- Separates cables from live copper in a 690 V feed module and guides three screw clamps.
- Datum: centre of the housing's back; cables come from −y, z to the front. Room at z = 16: 42 × 155 mm.
- Copper below reaches z = 13.5, or 15 at its rivets and 15.9 at its live screw heads, and 32.5 up to 17.5 beyond each clamp's centre; a latch slide on the centre line reaches z = 3.9, or 6 beyond y = 34, and must stay down.
- Clamps at (14.3, −37.3), (0, −2.5), (−14.3, 30.5): frames 13 wide, 20 long, moving between z = 17 and 51.5. On the cable side each frame carries an apron 8.6 wide, which reaches 4.5 out from it and hangs 5.9 below its underside, to z = 11 when open.
- M6 screws end at z = 54 and may rise 6; 3 mm key from the front.
- Cables to 13 mm, one lane per clamp. A 12 mm finger must not follow the conductor.
- Housing ledges: undersides at z = 6.2, inner edges at x = ±20.1; y = ±75.3 and −11.6 on both sides, 28.7 and 45.8 on +x, −36.3 on −x.
- Cover shelves: tops at z = 60.5, from |x| = 20.5, at y = −68 and 63.6 on both sides and −3.9 on +x.
- 20,000 a year.

One moulding in PA6-GF30 V0 does all the separating. Its floor lies at z = 16.2, 1.3 mm thick and 2.7 mm clear of the copper links, 1.2 mm of their rivets and 0.3 mm of their live screw heads. Partitions of 1.1 mm leave troughs 13.2 mm wide for the 13 mm cables.

Each clamp moves in a tower with a chamber of 13.9 × 21 mm; the housing's wall closes the outer two at the side. Above it a 6.6 mm bore holds the screw, and its roof at z = 61 leaves 1 mm over a fully risen screw. The key passes a 4.4 mm hole, too small for the screw to escape. A funnel, 11.6 mm wide at its mouth, leads the conductor into the frame and is too narrow for the finger's full width.

Barriers hang from the floor between the phases and end 0.2 mm above the slide. Nine hanging barbs catch 0.7 mm under the housing's ledges. Five straps carry barbs that catch 0.75 mm over the cover's shelves; braces stiffen the straps so that only their ends spring.

The part in CadQuery (millimetres):

```python
"""Carrier. Insulating floor over the links, with cable troughs and terminal towers"""

from math import radians, tan
import cadquery as cq

WIDTH = 44.7
LENGTH = 160
DEPTH = 80
DRAFT = 0.5
LEAN = tan(radians(DRAFT))
SIDES = (-1, 1)
PLAY = 0.2
RIB = 1.2
BAR_PITCH, SLOT_PITCH = 60, 4.5
ROWS = (-BAR_PITCH, 0, BAR_PITCH)
BLADE_X = 2.5 * SLOT_PITCH
PLATE = 1.5
RIM = 58  # depth of the seam with the cover, a creepage path beyond the live clamps
WINDOW_YS = (-75.3, -36.3, -11.6, 5.5, 28.7, 45.8, 75.3)
POCKET_DEPTH = 9
LEDGE_Z = 6.2
RAMP = 3
LEDGES = [(1, WINDOW_YS[k]) for k in (0, 2, 4, 5, 6)] + [(-1, WINDOW_YS[k]) for k in (0, 1, 2, 6)]  # wherever no link or clamp lies
SLIDE_Z = PLATE
SLIDE_T = 2.4
SLIDE_END = 36
SPRING_D = 4.5
SPRING_FITTED = 16
NEST_H = SLIDE_Z + SPRING_D + PLAY
LANE, TERMINAL_YS = 14.3, (-37.3, -2.5, 30.5)
POLES = list(zip(ROWS, (LANE, 0, -LANE), TERMINAL_YS))  # bar's y, terminal's x and y
LINK_T = 3
LINK_W = 12.5
LINK_Z = POCKET_DEPTH + PLATE
TONGUE_Z = 29.5
CAGE_L = 20
CAGE_IN = 9.4
CAGE_OPEN = 10.8
NUT_T = 6
PRESSURE_T = 1.5
SCREW_D = 6
SCREW_L = 20
SCREW_TIP = TONGUE_Z + LINK_T + PRESSURE_T
FLOOR_Z, FLOOR_T, TUB_X, TUB_Y, THIN = 16.2, 1.3, 20, 77.4, 1.1
KERB_Z, LIP_X, WALL_Z, PORTAL_END, PORTAL_Z, POST_T = 19, 20.8, 28, -63.5, 33, 1.45
TOWER_ROOM, TOWER_SIDE, TOWER_Z, HOOD_L, HOOD_Z = (13.9, CAGE_L + 1), 0.85, 52.3, 18.5, 33.1
BORE_D, TOOL_D, CHIMNEY_Z = SCREW_D + 0.6, 4.4, 64.5
ROOF_Z = SCREW_TIP + SCREW_L + NUT_T + 1  # a screw that is opened too far leaves its nut before it meets the roof
WELL, MOUTH_W, FUNNEL_L = (9.6, 5.1), 11.6, 5  # the funnel's mouth stops a 12 mm finger
SILL_Z, LINTEL_Z, VISOR_RISE, VISOR_T = TONGUE_Z - CAGE_OPEN + PLAY, TONGUE_Z + 0.1, 3, 1.5
BARRIERS = [
    [(-19.3, -69.3), (19.3, -69.3)],
    [(-12, -29), (6.7, -29), (6.7, -17.6), (19.3, -17.6)],
    [(-19.3, 10.5), (-7.6, 10.5), (-7.6, 18), (9, 18)],
    [(-4.4, 29.5), (12, 29.5)],
]
BARB_OUT, BARB_Z, BARB_W, BARB_H = 0.9, LEDGE_Z - PLAY, 3.6, 2.6
CATCH_Z, CATCH_X, CATCH_W, STRAP_W, RAKE = RIM + 2.5, 21.25, 6, 7.4, 0.4
BRACE_Y, BRACE_T, BRACE_Z = -3, 1.4, 48
EYES = [(s, y) for s in SIDES for y in (-68, 63.6)] + [(1, -3.9)]


def level(z):
    return cq.Workplane("XY", origin=(0, 0, z))


def pairs(x, ys):
    return [(s * x, y) for s in SIDES for y in ys]


def trapezoid(y, width, height):
    """Corners, in y and z, of an outline that stands on the floor's level and narrows by the draft."""
    half, top = width / 2, width / 2 - height * LEAN
    return [(y - half, FLOOR_Z), (y + half, FLOOR_Z), (y + top, FLOOR_Z + height), (y - top, FLOOR_Z + height)]


def tub(inset, z0, z1, reach=TUB_Y):
    """The carrier's outline, or a line inside it, opening toward the front."""
    x0, x1 = (TUB_X - inset + (z - FLOOR_Z) * LEAN for z in (z0, z1))
    return cq.Workplane("XZ").polyline([(-x0, z0), (x0, z0), (x1, z1), (-x1, z1)]).close().extrude(reach, both=True)


def span(x, half, side):
    """From and to in x of a chamber in this lane; an outer one reaches to side."""
    return -side if x < 0 else x - half, side if x > 0 else x + half


def towers(wall):
    """The three terminal chambers, or with wall their outsides; the outer two are closed at the side by the housing."""
    body = level(FLOOR_Z)
    for _, x, y in POLES:
        x0, x1 = span(x, TOWER_ROOM[0] / 2 + min(wall, TOWER_SIDE), LIP_X if wall else WIDTH / 2)
        for length, top in ((TOWER_ROOM[1] / 2, TOWER_Z), (HOOD_L, HOOD_Z)):
            body = (
                body.moveTo(x0, y - TOWER_ROOM[1] / 2 - wall)
                .rect(x1 - x0, TOWER_ROOM[1] / 2 + length + 2 * wall, centered=False)
                .extrude(top + wall - FLOOR_Z, taper=DRAFT)
            )
        # the screw's bore with its lead-in, and the smaller hole for the key
        for d, z0, z1, taper in ((BORE_D + 2, TOWER_Z, TOWER_Z + 1.5, 45), (BORE_D, TOWER_Z, ROOF_Z + wall, DRAFT), (TOOL_D, ROOF_Z, CHIMNEY_Z, DRAFT)):
            r = d / 2 + wall
            body = body.union(cq.Solid.makeCone(r, r - (z1 - z0) * tan(radians(taper)), z1 - z0, cq.Vector(x, y, z0)))
    return body


def funnel(x):
    """Two cheeks, a ramp and a visor that lead a conductor into the clamp frame whose front is at y = 0."""
    x0, x1 = span(x, (LANE + THIN) / 2, LIP_X)
    throat, mouth, top = PLAY - WELL[1], -WELL[1] - FUNNEL_L, LINTEL_Z + VISOR_RISE + VISOR_T
    cheek = [(MOUTH_W / 2, mouth), (CAGE_IN / 2 - 0.1, throat)]
    side = cq.Workplane("YZ", origin=(x, 0, 0))
    visor = side.polyline([(throat + 0.5, top), (0, top - VISOR_RISE), (0, top)]).close().extrude(LANE, both=True)
    ramp = (
        cq.Workplane("YZ", origin=(x, 0, 0))
        .polyline([(mouth, FLOOR_Z), (throat, FLOOR_Z), (throat, SILL_Z), (throat - 1, SILL_Z), (mouth, FLOOR_Z + FLOOR_T)])
        .close()
        .extrude(MOUTH_W / 2 + PLAY, both=True)
    )
    return (
        level(FLOOR_Z)
        .polyline([(x0, 0), (x0, mouth), *[(x - u, y) for u, y in cheek], *[(x + u, y) for u, y in cheek[::-1]], (x1, mouth), (x1, 0)])
        .close()
        .extrude(top - FLOOR_Z, taper=DRAFT)
        .cut(visor)
        .union(ramp)
    )


def wells():
    """The room under each visor, in which the frame's apron moves."""
    profile = (
        cq.Workplane("YZ")
        .polyline([(0, FLOOR_Z), (0, LINTEL_Z), (-1, LINTEL_Z), (-WELL[1], LINTEL_Z + VISOR_RISE), (-WELL[1], FLOOR_Z)])
        .close()
        .extrude(WELL[0], both=True)
    )
    well = level(FLOOR_Z).moveTo(0, -WELL[1] / 2).rect(*WELL).extrude(TOWER_Z - FLOOR_Z, taper=DRAFT).intersect(profile)
    return [well.translate((x, y - CAGE_L / 2, 0)) for _, x, y in POLES]


def portal():
    """The three ways by which the cables pass under the straps and the brace at the cable end."""
    length = LENGTH / 2 + PORTAL_END
    spread = length * LEAN
    near, far = (LANE - THIN) / 2, (LANE + THIN) / 2
    ways = cq.Workplane("XZ", origin=(0, -LENGTH / 2, 0))
    for x0, x1, z in (
        (-near, near, FLOOR_Z + FLOOR_T),
        (far, TUB_X - RIB, FLOOR_Z + FLOOR_T),
        (far, WIDTH / 2, KERB_Z),
        (RIB - TUB_X, -far, FLOOR_Z + FLOOR_T),
        (-WIDTH / 2, -far, KERB_Z),
    ):
        ways = (
            ways.moveTo(x0 - spread, z - spread)
            .rect(x1 - x0 + 2 * spread, PORTAL_Z - z + 2 * spread, centered=False)
            .extrude(-length, taper=DRAFT)
        )
    return ways


def barb_reliefs():
    """The room before each barb that holds the carrier, from its catch face to the front."""
    spread = (DEPTH - BARB_Z) * LEAN
    return (
        level(DEPTH)
        .pushPoints([(s * (TUB_X + RAMP), y) for s, y in LEDGES])
        .rect(2 * (RAMP + spread), BARB_W + 1 + 2 * spread)
        .extrude(BARB_Z - DEPTH, taper=DRAFT)
    )


outer = [(1, TERMINAL_YS[0]), (-1, TERMINAL_YS[2])]
carrier = level(FLOOR_Z)
# side walls, only a kerb beside a cable, with a strap for each catch of the cover
for s, terminal in outer:
    wall = cq.Workplane("YZ")
    for start, top in ((-TUB_Y, KERB_Z), (terminal, WALL_Z)):
        wall = wall.moveTo(start, FLOOR_Z).rect(TUB_Y - start, top - FLOOR_Z, centered=False).extrude(s * WIDTH / 2)
    for y in [y for side, y in EYES if side == s]:
        wall = wall.polyline(trapezoid(y, STRAP_W, CATCH_Z + RAMP - FLOOR_Z)).close().extrude(s * WIDTH / 2)
    carrier = carrier.union(wall)
carrier = carrier.cut(tub(RIB, FLOOR_Z + FLOOR_T, DEPTH))
# partitions between the cables
for x, end in ((LANE / 2, TERMINAL_YS[1]), (-LANE / 2, TERMINAL_YS[2])):
    carrier = (
        carrier.moveTo(x, PORTAL_END - 1)
        .rect(THIN, end - CAGE_L / 2 - PORTAL_END, centered=(True, False))
        .extrude(WALL_Z - FLOOR_Z, taper=DRAFT)
    )
# a brace for each strap, so that only its end springs; at the cable end two posts carry the brace
post_l = LENGTH / 2 + PORTAL_END
braces = (
    cq.Sketch()
    .push([(s * WIDTH / 4, y + BRACE_Y) for s, y in EYES])
    .rect(WIDTH / 2, BRACE_T)
    .push(pairs(LANE / 2, [PORTAL_END - post_l / 2]))
    .rect(POST_T, post_l)
    .clean()
)
carrier = carrier.union(level(FLOOR_Z).placeSketch(braces).extrude(BRACE_Z - FLOOR_Z, taper=DRAFT))
carrier = carrier.intersect(tub(0, FLOOR_Z, DEPTH))
carrier = carrier.intersect(cq.Workplane("YZ").polyline(trapezoid(0, 2 * TUB_Y, DEPTH)).close().extrude(WIDTH, both=True))
carrier = carrier.cut(portal())
# lips that close the outer troughs against the housing
for s, terminal in outer:
    carrier = (
        carrier.moveTo(s * TUB_X, PORTAL_END)
        .rect(2 * (LIP_X - TUB_X), terminal - PORTAL_END, centered=(True, False))
        .extrude(KERB_Z - FLOOR_Z)
    )
carrier = carrier.union(towers(THIN))
for _, x, y in POLES:
    carrier = carrier.union(funnel(x).translate((0, y - CAGE_L / 2, 0)))
carrier = carrier.cut(towers(0))
for well in wells():
    carrier = carrier.cut(well)
# barriers between the phases, which also keep the slide and its spring down; pads on the links
for (x0, y0), (x1, y1) in [run for line in BARRIERS for run in zip(line, line[1:])]:
    carrier = (
        carrier.moveTo((x0 + x1) / 2, (y0 + y1) / 2)
        .rect(x1 - x0 + RIB, y1 - y0 + RIB)
        .extrude(-(FLOOR_Z - SLIDE_Z - SLIDE_T - PLAY), taper=DRAFT)
    )
carrier = carrier.moveTo(0, SLIDE_END + SPRING_FITTED / 2).rect(RIB, SPRING_FITTED - 2).extrude(NEST_H - FLOOR_Z, taper=DRAFT)
carrier = carrier.pushPoints(pairs(BLADE_X, ROWS)).rect(RIB, LINK_W).extrude(LINK_Z + LINK_T - FLOOR_Z)
# barbs that hang from the floor and catch 0.7 under the housing's ledges
barb = (
    level(FLOOR_Z)
    .moveTo(TUB_X - RIB, 0)
    .rect(RIB + BARB_OUT, BARB_W, centered=(False, True))
    .extrude(-(FLOOR_Z - BARB_Z + BARB_H), taper=DRAFT)
    .cut(
        cq.Workplane("XZ")
        .polyline([(TUB_X - PLAY, BARB_Z - BARB_H), (TUB_X + BARB_OUT, BARB_Z - BARB_H), (TUB_X + BARB_OUT, BARB_Z - 0.6)])
        .close()
        .extrude(BARB_W, both=True)
    )
)
for s, y in LEDGES:
    carrier = carrier.union(barb.rotate((0, 0, 0), (0, 0, 1), 90 - 90 * s).translate((0, y, 0)))
carrier = carrier.cut(barb_reliefs())
# barbs that catch 0.75 on the cover's shelves: the middle one is levered back, the raked ones beside it
# let go at a pull, and the cover then tilts off the two square ones opposite
catch = CATCH_Z + PLAY
for s, y in EYES:
    rake = RAKE if s > 0 and (s, y) != EYES[-1] else 0
    ramp = [(s * CATCH_X, catch + RAKE + 0.3), (s * TUB_X, CATCH_Z + RAMP)]
    carrier = carrier.union(
        cq.Workplane("XZ", origin=(0, y, 0))
        .polyline([(s * TUB_X, catch - rake), (s * CATCH_X, catch + rake), *ramp])
        .close()
        .extrude(CATCH_W / 2, both=True)
    )
    carrier = carrier.cut(
        cq.Workplane("XZ", origin=(0, y, 0))
        .polyline([*ramp, (s * CATCH_X, CATCH_Z + RAMP)])
        .close()
        .extrude(STRAP_W / 2, both=True)
    )

result = carrier
```
